- Centres a small disc magnet in a steel rod, so that a switch outside can sense the rod's position.
- Magnet: 6 mm diameter, 3 mm thick, one pole facing out.
- Pocket: 8 mm diameter, flat floor with R0.5 round it. It is cut square into a rod of 13.97 mm, the floor 2.8 mm from the rod's axis.
- The pocket's wall is magnetic steel and must not draw the field away from the switch.
- The rod slides through a bush, so nothing may stand above its surface.
- No load beyond the magnet's own pull; grease all round.
- 600 a year.

Steel touching the magnet's rim would lead the field straight back to the other pole. A non-magnetic ring keeps the wall about 1 mm away. Brass does that and parts off the bar in seconds.

The ring is 7.9 mm outside and 6.1 mm inside, which leaves a thin gap for adhesive on both sides. Its height follows from the round rod: at the ring's outer edge the surface is only 2.96 mm above the pocket floor. I make it 2.5 mm, so it stays nearly half a millimetre below. A 0.5 mm chamfer on the lower edge clears the pocket's corner radius and lets the ring sit flat.

The part in CadQuery (millimetres):

```python
"""Magnet holder. A brass ring that keeps the pocket's steel wall off the magnet."""

import cadquery as cq

MAGNET_D = 6
HOLDER_D = 8
HOLDER_L = 2.5
GLUE_GAP = 0.1
MAGNET_CORNER = 0.5

result = (
    cq.Workplane("XY")
    .circle((HOLDER_D - GLUE_GAP) / 2)
    .extrude(HOLDER_L)
    .faces("<Z")
    .edges()
    .chamfer(MAGNET_CORNER)
    .cut(cq.Workplane("XY").circle((MAGNET_D + GLUE_GAP) / 2).extrude(HOLDER_L))
)
```
